We need the front top member of a machine base, ten a year. Measure from its mid-length. Three legs, each 70 mm square, stand under it at -1,025, 0 and +1,025. Three cross members, also 70 square, butt against its rear face at the same places. A steel deck plate 24.5 thick lies along its top and ends at -1,125 and +1,115; nothing may stick out past it. Everything around it is welded steel, and all but the deck is painted afterwards. Half the weight that stands on the legs, about 4,000 N, comes down on it spread along its length. It is used indoors, and people can touch the ends.

The legs and cross members are 70 square, so a 70 square tube gives flush faces to weld on. S235 welds to them without fuss and is simply sawn to length. At 2,120 the ends are flush with the outer faces of the outer legs and stay inside the deck.

The wall is 4. With 4,000 N spread over the length, a 1,025 span sees 1.89 x 1,025² / 8 = 248 N m. The section modulus is about 21,000 mm³, so the stress is 12 MPa, and the sag is under 0.2 mm even without help from the deck.

The ends stay open, so the tube needs no vent for welding. Their edges are broken by hand to 0.3, because hands reach them. There are no holes: legs, cross members and deck are welded on.

CAD program (CadQuery, mm):

```python
"""Front tube."""

import cadquery as cq

TUBE, TUBE_WALL, TUBE_R = 70, 4, 8
LEG_X = (-930, 95, 1120)
LENGTH = LEG_X[2] - LEG_X[0] + TUBE
BORE = TUBE - 2 * TUBE_WALL

outer = (
    cq.Workplane("XY")
    .box(LENGTH, TUBE, TUBE, centered=(True, True, False))
    .edges("|X")
    .fillet(TUBE_R)
)
bore = (
    cq.Workplane("XY", origin=(0, 0, TUBE_WALL))
    .box(LENGTH, BORE, BORE, centered=(True, True, False))
    .edges("|X")
    .fillet(TUBE_R - TUBE_WALL)
)

result = outer.cut(bore)
```
